- Carries a serving robot's swivelling head, and its pan motor, above a moulded chassis.
- Datum: the pan axis at the chassis seats' height; y to the back.
- Seats for 3.5 mm screws: x = -75 and 68, y = 42 and 97.
- Bearing housing: three M3 screws from above, at height 71, radius 39.5, at 61°, 207° and 314°.
- A ball duct of 47.6 mm outside diameter comes up the axis.
- Motor from below: centre (-37.6, 39), pilot 22, M3 on a 31 mm square turned by 13.6° clockwise, seen from above.
- Optical sensor from below: M3 at (20, 41), looking up at (5, 41).
- Three leads cross near (-8, 69) and need tying.
- Ahead of y = 0 a cover leaves a half-ellipse, 47 to each side and 60 deep. Its hook, 20 wide about x = 0, catches under this piece's front edge: it reaches in to y = -35 with its top at height 67.7, and its gussets to y = -43. Side walls stand at x = ±80 where y = 32.
- Lifted by the neck: 34 N and 6 N m of pitching.
- 3,000 a year.

The pitching moment decides this piece. I choose 3 mm DC01 steel, laser-cut, bent four times and zinc plated: a level face on two legs with outward feet. The legs stand edge-on to the pitching and spread backward to the two screw rows, 55 mm apart.

The weakest place is the face beside the duct's hole, where 16.3 mm remain on the right. The housing's front right leg presses down with about 85 N, some 36 mm ahead: 85 x 36 / (16.3 x 3² / 6) = 125 MPa. DC01 may yield at 140 MPa, so the margin is thin and a hard jerk is to be tested.

The hole is 48.2 mm, 0.3 mm clear all round the duct. The housing and sensor screws are tapped into the sheet, so no nuts are needed there. A 5 mm hole lets the sensor see through, and two 3.5 mm holes take a cable tie. The feet's front corners are cut off to clear the side walls.

CAD program (FreeCAD, mm):

```python
"""Pan bracket. The chassis seats lie at z = 36."""

import math
import FreeCAD as App
import Part
from FreeCAD import Vector

Z = Vector(0, 0, 1)
MODULE = 1
GEAR_PLAY = 0.15
TIE_HOLE = 3.5
BORE = 43
DUCT = BORE / 2 + 2.3
FEED_Y = 189
BALL_CIRCLE = 44.5
FEED_SKEW = math.degrees(math.asin(BALL_CIRCLE / FEED_Y))  # the motor's turn, clockwise from above
PAN_MOTOR = (42.3, 34, 31, 3, 4.5, 22, 4.5, 8)
MOTOR_PILOT = 22
SENSOR_REACH = 15
PAN_TEETH, PINION_TEETH, PAN_MOTOR_ANGLE = 90, 18, 134
BRACKET_T, BRACKET_TOP, BRACKET_BEND = 3, 107, 3
BRACKET_LEGS, BRACKET_Y, BRACKET_HEEL = (-67, 60), (32, 76), 104  # the legs spread back from the level face to the heel
BRACKET_FOOT, BRACKET_TOE, BRACKET_SEAT = 13, 6, 36
PAN_LEG_R = 39.5
PAN_LEG_ANGLES = (61, 207, 314)
PAN_SENSOR_AT, BRACKET_TIE, BRACKET_TIE_SPAN = (20, 41), (-8, 69), 13


def polar(r, angle, centre=(0, 0)):
    return centre[0] + r * math.cos(math.radians(angle)), centre[1] + r * math.sin(math.radians(angle))


PAN_MOTOR_AT = polar((PAN_TEETH + PINION_TEETH) * MODULE / 2 + GEAR_PLAY, PAN_MOTOR_ANGLE)
PAN_MOUNT = App.Placement(Vector(*PAN_MOTOR_AT, BRACKET_TOP - BRACKET_T), App.Rotation(Z, 180 - FEED_SKEW))
BRACKET_SCREWS = [(x + s * (BRACKET_FOOT - 5), y) for x, s in zip(BRACKET_LEGS, (-1, 1)) for y in (BRACKET_Y[0] + 10, BRACKET_HEEL - 7)]


def square(pitch, other=None):
    return [(x * pitch / 2, y * (other or pitch) / 2) for x in (-1, 1) for y in (-1, 1)]


def spot(frame, *point):
    return frame.multVec(Vector(*point))


def rod(at, way, d, length):
    return Part.makeCylinder(d / 2, length, Vector(*at), way)


def prism(points, way):
    return Part.Face(Part.makePolygon(points + points[:1])).extrude(way)


def rounded(corners):
    """A closed wire through square corners, given as (point, radius)."""
    edges = []
    last = corners[-1][0]  # the last corner is sharp
    for i, (p, r) in enumerate(corners):
        before = (corners[i - 1][0] - p).normalize()
        after = (corners[(i + 1) % len(corners)][0] - p).normalize()
        start, end = p + before * r, p + after * r
        edges.append(Part.LineSegment(last, start).toShape())
        if r:
            middle = p + (before + after) * (r * (1 - math.sqrt(0.5)))
            edges.append(Part.Arc(start, middle, end).toShape())
        last = end
    return Part.Wire(edges)


def bracket_top():
    """The outline of the bracket's level face between its bends."""
    edge = BRACKET_T + BRACKET_BEND
    (left, right), (front, back) = BRACKET_LEGS, BRACKET_Y
    return [(left + edge, back), (left + edge, front), (left + edge + 1, 18), (-39, 5), (-39, -9), (-42, -12), (-42, -22), (-22, -42), (24, -42), (36, -30), (39, -12), (39, 8), (right - edge - 1, 22), (right - edge, front), (right - edge, back)]


def bracket_holes():
    """Clearance holes as (x, y, d), and the tapped holes."""
    motor = [(*tuple(spot(PAN_MOUNT, *p, 0))[:2], 3.4) for p in square(PAN_MOTOR[2])]
    lens = (PAN_SENSOR_AT[0] - SENSOR_REACH, PAN_SENSOR_AT[1], 5)
    tie = [(BRACKET_TIE[0] + s * BRACKET_TIE_SPAN / 2, BRACKET_TIE[1], TIE_HOLE) for s in (1, -1)]
    return [(0, 0, 2 * DUCT + 0.6), (*PAN_MOTOR_AT, MOTOR_PILOT + 0.2), *motor, lens, *tie], [*(polar(PAN_LEG_R, a) for a in PAN_LEG_ANGLES), PAN_SENSOR_AT]


(left, right), (front, back), t = BRACKET_LEGS, BRACKET_Y, BRACKET_T
top, foot = BRACKET_TOP, BRACKET_SEAT
plain, tapped = bracket_holes()
edge = t + BRACKET_BEND

# the bent strip, as (x, z, radius)
strip = [
    (left - BRACKET_FOOT, foot, 0),
    (left + t, foot, edge),
    (left + t, top - t, BRACKET_BEND),
    (right - t, top - t, BRACKET_BEND),
    (right - t, foot, edge),
    (right + BRACKET_FOOT, foot, 0),
    (right + BRACKET_FOOT, foot + t, 0),
    (right, foot + t, BRACKET_BEND),
    (right, top, edge),
    (left, top, edge),
    (left, foot + t, BRACKET_BEND),
    (left - BRACKET_FOOT, foot + t, 0),
]
profile = rounded([(Vector(x, BRACKET_HEEL, z), r) for x, z, r in strip])
bracket = Part.Face(profile).extrude(Vector(0, front - BRACKET_HEEL, 0))

slope = [(back, top), (back, top - edge), (BRACKET_HEEL, foot + edge), (BRACKET_HEEL, top)]
bracket = bracket.cut(prism([Vector(-100, y, z) for y, z in slope], Vector(200, 0, 0)))

# the toes clear the side walls
for x in (left - BRACKET_FOOT, right + BRACKET_FOOT):
    toe = [(x + BRACKET_TOE, front), (x, front + BRACKET_TOE), (x - BRACKET_TOE, front), (x, front - BRACKET_TOE)]
    bracket = bracket.cut(prism([Vector(*p, foot) for p in toe], Z * t))

level = prism([Vector(*p, top - t) for p in bracket_top()], Z * t)
bracket = bracket.fuse(level).removeSplitter()

holes = [rod((x, y, top - t), Z, d, t) for x, y, d in plain + [(*p, 3) for p in tapped]]
holes += [rod((*p, BRACKET_SEAT), Z, 4, t) for p in BRACKET_SCREWS]
bracket = bracket.cut(holes).removeSplitter()

result = bracket
Part.show(result)
```
